In an outrunner motor for a quadcopter, the magnets turn outside the winding. This part joins their ring to the shaft and carries the propeller. Heights are from the motor's mounting face.

- Shaft: 5.525 mm seat above a collar whose top is at 16 mm.
- Propeller: 13 mm hub standing at 19.5 mm, clamped down by a nut on the shaft.
- Steel ring: 29 mm outside, 27 mm bore, from 4.8 to 14 mm. It must run true and stay tight from -10 °C.
- Fourteen magnets, 4.4 mm wide, bonded in the ring with their tops at 13 mm. They need even spacing.
- Fixed winding: top at 14.5 mm, out to a radius of 10.7 mm. It runs hot and needs air.
- The winding's iron core: 23 mm across, top at 12.5 mm.
- Torque 0.2 N m peak, thrust 15 N, speed 30,000 rpm.

Keep the mass low. The yearly need is 12,000.

At 30,000 rpm the bell has to centre the ring on the shaft and hold the propeller square to it, so its fits are turned, in 7075-T6 to stay light. The hub is bored 5.5 mm for a press on the shaft and rests on the collar. Its 12 mm top face carries the propeller, which the shaft's 5 mm end centres.

A 27.04 mm spigot, 2 mm high, presses into the steel ring. From 20 down to -10 °C the aluminium shrinks about 0.01 mm more than the steel, so at nominal size 0.03 mm of grip remains. Fourteen notches, 4.5 mm wide, in the spigot's lower edge leave teeth that space the magnets, and their roofs set the magnets' height.

Between hub and rim stand six spokes 1.8 mm wide, with open windows for the winding's air. Peak torque puts about 200 / 6.7 / 6 = 5 N on each at its root. The underside clears the winding by about 0.9 mm, and the spigot's 24.2 mm bore clears the core by 0.6 mm all round. Windows and notches are milled after turning.

The model, in CadQuery:

```python
"""Bell."""

import math

import cadquery as cq

POLES = 14
MAGNET_W = 4.4
MAGNET_H = 7
MAGNET_Z = 6
BELL_D = 29
RING_BORE = 27
RING_TOP = 14
RING_PRESS = 0.04
SPIGOT_Z, SKIRT_BORE, SKIRT_TOP = 12, 24.2, 15.2
HUB_BORE, HUB_Z, SEAT_D, SEAT_Z = 5.5, 16, 12, 19.5
CROWN = [(6.6, 19), (12.6, 17.3), (BELL_D / 2, 15.4)]  # the bell's outside, from the seat to the rim
SPOKES, SPOKE_W, WINDOW_R, WINDOW_CORNER = 6, 1.8, (6.7, 12), 1.4
LEAD_IN = 0.3


def turned(profile):
    """A half section through (radius, height) points, revolved about Z."""
    return cq.Workplane("XZ").polyline(profile).close().revolve(360, (0, 0, 0), (0, 1, 0))


def bell_window():
    inner, outer = WINDOW_R

    def corner(r, side):
        angle = math.pi / SPOKES - math.asin(SPOKE_W / 2 / r)
        return r * math.cos(angle), side * r * math.sin(angle)

    return (
        cq.Workplane("XY", origin=(0, 0, SPIGOT_Z))
        .moveTo(*corner(inner, -1))
        .lineTo(*corner(outer, -1))
        .threePointArc((outer, 0), corner(outer, 1))
        .lineTo(*corner(inner, 1))
        .threePointArc((inner, 0), corner(inner, -1))
        .close()
        .extrude(SEAT_Z)
        .edges("|Z")
        .fillet(WINDOW_CORNER)
    )


spigot, bore, c = (RING_BORE + RING_PRESS) / 2, HUB_BORE / 2, LEAD_IN
bell = turned([(bore, SEAT_Z), (SEAT_D / 2, SEAT_Z), *CROWN, (BELL_D / 2, RING_TOP), (spigot, RING_TOP), (spigot, SPIGOT_Z + c),
               (spigot - c, SPIGOT_Z), (SKIRT_BORE / 2, SPIGOT_Z), (SKIRT_BORE / 2, SKIRT_TOP), (SEAT_D / 2, HUB_Z),
               (bore + c, HUB_Z), (bore, HUB_Z + c)])

window = bell_window()
for i in range(SPOKES):
    bell = bell.cut(window.rotate((0, 0, 0), (0, 0, 1), i * 360 / SPOKES))

# the teeth that stay between these notches space the magnets
notches = (
    cq.Workplane("XY", origin=(0, 0, SPIGOT_Z))
    .polarArray(spigot - 0.5, 0, 360, POLES)
    .rect(3, MAGNET_W + 0.1)
    .extrude(MAGNET_Z + MAGNET_H - SPIGOT_Z)
)

result = bell.cut(notches)
```
